Twelve small hinges carry the control surfaces of each foam glider, so 144,000 of this half are needed a year. It sits in the fixed surface, whose foam is at least 7 mm thick at the edge and ends 0.5 mm ahead of the hinge line. At each hinge a notch 12 mm wide, through the foam's full thickness, takes it back to 2.2 mm ahead of that line and makes room for the knuckles. On that line runs a 1 mm steel pin, 10 mm long. The moving half has one knuckle in the middle of the pin, 4 mm wide and 2.8 mm in diameter. Surfaces swing up to 25 degrees each way. The worst pull on one hinge is 17 N, when a servo stalls.

Foam is the weak side of this joint, so the leaf's glued area comes first. The leaf is 10 mm wide and reaches 11 mm from the hinge line. About 160 mm² on its two faces lies in the foam, which makes 17 / 160 = 0.11 MPa at the worst pull. Two 2 mm holes let the glue form plugs through the leaf, because glue alone grips nylon poorly. The far corners are chamfered to enter the slit.

Two knuckles of 2.8 mm straddle the moving half's, with 0.3 mm free on each side. Their bore equals the pin's 1 mm, so the pin stays still here and turning happens in the other half.

PA6 runs well on steel without grease. The leaf is 1 mm thick and parted through its middle, and one side core forms the bore. At this number a mould with many cavities is worth its price.

The part in build123d (millimetres):

```python
"""Hinge fork."""

from build123d import *

LEAF_T, LEAF_W, LEAF_L, KNUCKLE_D, KNUCKLE_W, HINGE_PIN = 1, 10, 11, 2.8, 4, 1
END_PLAY = 0.3  # beside a hinge's knuckle


def cone(start, end, r0, r1):
    start, end = Vector(start), Vector(end)
    plane, length = Plane(start, z_dir=end - start), (end - start).length
    return Solid.make_cylinder(r0, length, plane) if r0 == r1 else Solid.make_cone(r0, r1, length, plane)


def block(x, y, z):
    """A box from two limits on each axis."""
    return Solid.make_box(abs(x[1] - x[0]), abs(y[1] - y[0]), abs(z[1] - z[0]), Plane((min(x), min(y), min(z))))


knuckles = [(-LEAF_W / 2, -KNUCKLE_W / 2 - END_PLAY), (KNUCKLE_W / 2 + END_PLAY, LEAF_W / 2)]
bore = HINGE_PIN

with BuildPart() as leaf:
    with BuildSketch():
        with Locations((0, (LEAF_L + KNUCKLE_D / 2 + 0.3) / 2)):
            Rectangle(LEAF_W, LEAF_L - KNUCKLE_D / 2 - 0.3)
        chamfer(vertices().group_by(Axis.Y)[-1], 1.2)
        with Locations((-2.2, 7), (2.2, 7)):
            Circle(1, mode=Mode.SUBTRACT)  # the glue keys into these
    extrude(amount=LEAF_T / 2, both=True)
    for x0, x1 in knuckles:
        add([cone((x0, 0, 0), (x1, 0, 0), KNUCKLE_D / 2, KNUCKLE_D / 2), block((x0, x1), (0, 3), (-LEAF_T / 2, LEAF_T / 2))])
    Cylinder(bore / 2, LEAF_W, rotation=(0, 90, 0), mode=Mode.SUBTRACT)

result = leaf.part
```
